All positions are in mm behind the mouth.
- Job: pressure housing of a self-sealing coolant socket; 20 bar, burst above 50. Light, proof against water-glycol and salt.
- Plug: 9.2 tube, tip 9.0, arriving up to 0.25 off axis.
- Valve sleeve: 9.18 across, face at 1.5. Its 9.88 lip has a 45-degree front starting at 4.64, and must stop there. It slides 11.5 back. An O-ring 9 x 1.5, centred at 3.15, seals sleeve and tube.
- Spring: 9.4 outside.
- Stem base: 10.88 across, from 30.92 to 31.92, held by a retaining ring 0.38 thick (groove 11.6).
- Mounting sleeve: slides on over the nose; bore 14, from 8.5 to 22.7. It takes the forward thrust on its rear end and allows 0.25 of float. Its O-ring (12.5 x 1.8, groove 16) sits at 10.1 to 12.5. A retaining ring, 1.14 x 0.46, must sink into the body at 13.05 during fitting.
- Port: 16.2 bore, then 15.2 from 26.1 on, sealed by an O-ring 11.3 x 2.4.
- Length up to 35; 5,000 a year.

I make this in one piece, turned from 6061-T6 and hard anodised all over, so there is no joint to seal. The bores step down toward the mouth, 11, 10 and 9.3 mm, so they can all be cut from the tail. A 45-degree shoulder between the last two stops the valve. The entry cone opens to 10.7 mm to catch a tube that is off axis.

The mouth groove is 11.6 mm across and squeezes its cord 0.3 mm. The tail groove, also 11.6, gives 0.6 mm on the thicker cord; with the 14.8 mm tail against the port's wall, 0.4 mm of that is left on the slack side.

Outside, a 13.44 mm land sets the float, and a 15.8 mm collar carries the thrust. The retaining ring's groove goes down to 11.4 mm, so the squeezed ring measures 13.68 and passes the 14 mm bore. That leaves a 0.7 mm wall: 36 MPa at 50 bar.

The model, in CadQuery:

```python
"""Body."""

import math
import cadquery as cq

EDGE = 0.2  # small chamfers
COAT = 0.03  # hard anodising, on every face; half of it grows outward
FLOAT = 0.25  # of the body in the mounting sleeve, each way from the middle
END_PLAY = 0.15  # each way; lets the body lean
SEAL_GROOVE_W = 2.1  # for the mouth ring
SNAP_RING = 11.6, 0.89, 0.38  # series VHM-11, behind the stem
LENGTH = 33
NOSE_D, NOSE_L = 13.6, 6.3
NECK_D = 13
LAND_Z = 12.6  # from here the neck is thicker and ends the float
POCKET_D, POCKET_W = 11.4, 0.6  # the body ring sinks into this groove while the mounting sleeve goes on
COLLAR_D, COLLAR_END = 15.8, 23.6
TAIL_D, TAIL_LEAD, TAIL_ANGLE = 14.8, 1.2, 30  # the port holds it within 0.2, so that the tail ring keeps its squeeze
WAIST_D, WAIST_W, FLATS = 14.3, 2.5, 12  # flats for a 12 mm spanner
TAIL_GROOVE_D, TAIL_GROOVE_Z, TAIL_GROOVE_W = 11.6, 26.8, 3.2
SEAL_BORE = 9.3
CONE_L = 1.2
CONE_ANGLE = 30
MOUTH_GROOVE_D, MOUTH_GROOVE_Z = 11.6, 2.1  # squeezes the mouth ring by 0.3, on the valve sleeve and on the plug
CHAMBER_D, SHOULDER_Z = 10, 4.7  # a shoulder of 45 degrees stops the valve sleeve
SEAT_D, STEP_Z = 11, 30.8  # seat of the stem's base
SNAP_GROOVE_Z, SNAP_GROOVE_W = 31.8, 0.5
CONE_D = SEAL_BORE + 2 * CONE_L * math.tan(math.radians(CONE_ANGLE))
SHOULDER_END = SHOULDER_Z + (CHAMBER_D - SEAL_BORE) / 2
TAIL_END_D = TAIL_D - 2 * TAIL_LEAD * math.tan(math.radians(TAIL_ANGLE))
MOUNT_Z, MOUNT_L = 8.5, 14.2
FLANGE = 24
RING_GROOVE_Z = 4.4
MOUNT_BORE = 14  # passes over the nose
LAND_D = MOUNT_BORE - 2 * (FLOAT + COAT)
POCKET_Z, COLLAR_Z = MOUNT_Z + RING_GROOVE_Z + END_PLAY, MOUNT_Z + MOUNT_L + END_PLAY


def turned(*corners):
    """Revolves a half section of (diameter, z) corners."""
    return (
        cq.Workplane("XZ")
        .polyline([(d / 2, z) for d, z in corners])
        .close()
        .revolve(360, (0, 0, 0), (0, 1, 0))
    )


def groove(inner, outer, z, width):
    return turned((inner, z), (outer, z), (outer, z + width), (inner, z + width))


body = turned((0, 0), (NOSE_D - 2 * EDGE, 0), (NOSE_D, EDGE), (NOSE_D, NOSE_L), (NECK_D, NOSE_L),
              (NECK_D, LAND_Z - EDGE), (LAND_D, LAND_Z), (LAND_D, COLLAR_Z), (COLLAR_D - 2 * EDGE, COLLAR_Z),
              (COLLAR_D, COLLAR_Z + EDGE), (COLLAR_D, COLLAR_END - EDGE), (COLLAR_D - 2 * EDGE, COLLAR_END),
              (TAIL_D, COLLAR_END), (TAIL_D, LENGTH - TAIL_LEAD), (TAIL_END_D, LENGTH), (0, LENGTH))
# Entry cone, seal bore, spring chamber and seat of the stem
bore = turned((0, 0), (CONE_D, 0), (SEAL_BORE, CONE_L), (SEAL_BORE, SHOULDER_Z), (CHAMBER_D, SHOULDER_END), (CHAMBER_D, STEP_Z),
              (SEAT_D, STEP_Z), (SEAT_D, LENGTH - EDGE), (SEAT_D + 2 * EDGE, LENGTH), (0, LENGTH))
flats = (
    cq.Workplane("XY", origin=(0, 0, COLLAR_END))
    .circle(COLLAR_D / 2)
    .extrude(WAIST_W)
    .cut(cq.Workplane("XY", origin=(0, 0, COLLAR_END)).rect(FLANGE, FLATS).extrude(WAIST_W))
)

result = (
    body.cut(bore)
    .cut(groove(0, MOUTH_GROOVE_D, MOUTH_GROOVE_Z, SEAL_GROOVE_W))
    .cut(groove(0, SNAP_RING[0], SNAP_GROOVE_Z, SNAP_GROOVE_W))
    .cut(groove(POCKET_D, COLLAR_D, POCKET_Z, POCKET_W))
    .cut(groove(WAIST_D, COLLAR_D, COLLAR_END, WAIST_W))
    .cut(groove(TAIL_GROOVE_D, COLLAR_D, TAIL_GROOVE_Z, TAIL_GROOVE_W))
    .cut(flats)
)
```
